- Joins a drone's upright leg to its skid, at right angles.
- Datum: the skid's axis, 11 mm above the ground; z up, y along the skid.
- Skid: tube 16 outside, running straight through, with a 3.2 cross hole at z = 0.
- Leg: tube 14 × 1, its square end at z = 11, with a 3.2 cross hole at z = 28. It is straight up to z = 70.
- Both holes run along x, and M3 × 25 bolts with nuts go through them.
- Worst load: 690 N down the leg in a hard landing.
- Mud, rain and grit, -10 to +40 °C.
- 800 a year, at low weight and cost.

Three sockets meet in one small piece, and 800 a year justify a mould with a slide for each. Glass-filled PA6 is light, tough and needs no coating.

The leg doesn't hang on its bolt: its end stands on a floor at z = 11. Over the tube's 41 mm², 690 N is 17 MPa, which the material bears easily.

The skid's bore starts at 16.15 in the middle and opens to 16.7 at each end, because the slides need 0.5° of draft. The leg's bore opens from 14.15 to 14.7 for the same reason. Walls are mostly 2 to 3 mm, so the part cools evenly. A thicker band, 21.8 across, surrounds each end of the 60 mm bar. It is just 0.1 mm above the ground while the skid is straight. The drone's weight bends the skid between its end caps by more than that, so the bands then rest on the ground and take the wear.

A 2.4 mm web on each side braces the 45 mm stem along the skid. Flat pads, 21 mm apart, give the bolt heads and nuts a square seat.

The model, in FreeCAD:

```python
"""Tee."""

import math
import FreeCAD as App
import Part
from FreeCAD import Vector

CROSS_HOLE = 3.2
SKID_Z = 11
SKID_D = 16
LEG_D = 14
LEG_FOOT_Z = 22
TEE_L, TEE_D, STEM_D, STEM_H, TEE_PLAY, TEE_DRAFT, TEE_PAD, TEE_BOLT_Z = 60, 20.5, 19, 45, 0.15, 0.5, (8, 21), 28
TEE_BAND, TEE_GUSSET = (21.8, 6), (2.4, 23)  # a band at each end of the bar, and a web to each side of the stem
TEE_GATE = (6, 5)  # a pad underneath, where it is gated
X, Y, Z = Vector(1, 0, 0), Vector(0, 1, 0), Vector(0, 0, 1)


def both_sides(half):
    return [*half, *[(-x, z) for x, z in reversed(half)]]


def tee_core(d, length, base, axis):
    r = d / 2 + TEE_PLAY / 2
    return Part.makeCone(r, r + length * math.tan(math.radians(TEE_DRAFT)), length, base, axis)


tee = Part.makeCylinder(TEE_D / 2, TEE_L, Vector(0, -TEE_L / 2, 0), Y)
bodies = []
for y in (TEE_L / 2 - TEE_BAND[1], -TEE_L / 2):
    bodies.append(Part.makeCylinder(TEE_BAND[0] / 2, TEE_BAND[1], Vector(0, y, 0), Y))
bodies.append(Part.makeCylinder(STEM_D / 2, STEM_H))
bodies.append(Part.makeCylinder(TEE_GATE[1] / 2, TEE_BAND[0] / 2, Vector(0, TEE_GATE[0], -TEE_BAND[0] / 2)))

outline = both_sides([(STEM_D / 2 - 1, TEE_GUSSET[1] + 1), (TEE_GUSSET[1], TEE_D / 2 - 1), (TEE_GUSSET[1], 0)])
points = [Vector(-TEE_GUSSET[0] / 2, y, z) for y, z in outline]
bodies.append(Part.Face(Part.makePolygon(points + points[:1])).extrude(X * TEE_GUSSET[0]))

# seats for the bolts
pad_r = TEE_PAD[0] / 2 + 0.3
pad_end_r = pad_r - TEE_PAD[1] / 2 * math.tan(math.radians(1.5))
for z in (0, TEE_BOLT_Z):
    for s in (1, -1):
        bodies.append(Part.makeCone(pad_r, pad_end_r, TEE_PAD[1] / 2, Vector(0, 0, z), X * s))
tee = tee.multiFuse(bodies).removeSplitter()

for s in (1, -1):
    tee = tee.cut(tee_core(SKID_D, TEE_L / 2, Vector(0, 0, 0), Y * s))
tee = tee.cut(tee_core(LEG_D, STEM_H + SKID_Z - LEG_FOOT_Z, Vector(0, 0, LEG_FOOT_Z - SKID_Z), Z))
for z in (0, TEE_BOLT_Z):
    tee = tee.cut(Part.makeCylinder(CROSS_HOLE / 2, 2 * TEE_D, Vector(-TEE_D, 0, z), X))

result = tee.removeSplitter()
Part.show(result)
```
